A pair of these hangs from a rail and anchors the cylinder that slides a mast along it.

Datum: axis of the cylinder's pin, which lies level and square to the rail.
- Pin: 25 mm, removable. Its head has a 6.6 mm hole 22 mm from the axis for a screw that stops it turning.
- Cylinder eye: 19 mm wide, between the two pieces. The barrel behind it is 60 mm across and starts 35 mm from the axis, along the rail.
- Rail: 20 mm thick, its lower edge 86 mm above the axis. The pieces are welded to it, one on each face.
- Force: 20 kN both ways along the rail, shared by the pair.
- The moving saddle comes within 110 mm of the axis, along the rail.
- On one face of the rail a sensor sits above the piece. Its round foot starts 131 mm above the axis; from 16 mm off the face, its body hangs down to 111 mm.
- The holes of a pair must line up after welding.
- Outdoors, with mud.
- 50 a year.

The cylinder pulls along the rail, so each piece is a short cantilever hanging from it. I laser-cut it from 12 mm S355: 64 mm wide, with a round end of 32 mm radius about the pin.

It reaches 130 mm up from the axis. That laps the rail by 44 mm and gives the weld two long sides. On the sensor's face only these two are welded, since a bead along the top would run into the sensor's foot, 1 mm above; the top edge is sealed with mastic there. At their worst corner the two sides carry 480 N per mm, or 96 MPa on a 5 mm throat. Since the eye and the rail are nearly equally thick, both pieces lie flat on the rail without packing.

At the rail's edge, 10 kN × 86 mm on 12 × 64² / 6 = 8,190 mm³ makes 105 MPa. The pin presses with 10,000 / (25 × 12) = 33 MPa.

An M6 thread 22 mm above the axis takes the pin's screw. It lies toward the root, where there is metal to spare. The laser cuts the pin holes to 23 mm, not to the 25 mm drawn. After welding, each pair is bored in line and reamed to 25 mm, which removes the distortion.

The model, in build123d:

```python
"""Long lug."""

from functools import cache
from build123d import *

LUG_T = 12
LUG_R = 32
LUG_REACH = 50
LONG_REACH = 130
PIN_D = 25
TILT_PIN_D = 50
KEEPERS = {PIN_D: (6, 22), TILT_PIN_D: (8, 34)}  # a screw through the head keeps a pin from turning in its lugs: thread, and distance from the axis


def holes(d, spots):
    """Round holes in the open sketch."""
    with Locations(*spots):
        Circle(d / 2, mode=Mode.SUBTRACT)


def pin_holes(d, side=1):
    """A pin's bore and the thread of its keeper screw, in the open sketch."""
    size, reach = KEEPERS[d]
    holes(d, [(0, 0)])
    holes(size, [(side * reach, 0)])


@cache
def make_lug(reach=LUG_REACH):
    """Its root lies reach along X from the pin."""
    with BuildPart() as lug:
        with BuildSketch():
            Circle(LUG_R)
            Rectangle(reach, 2 * LUG_R, align=(Align.MIN, Align.CENTER))
            pin_holes(PIN_D)
        extrude(amount=LUG_T)
    return lug.part


result = make_lug(LONG_REACH)
```
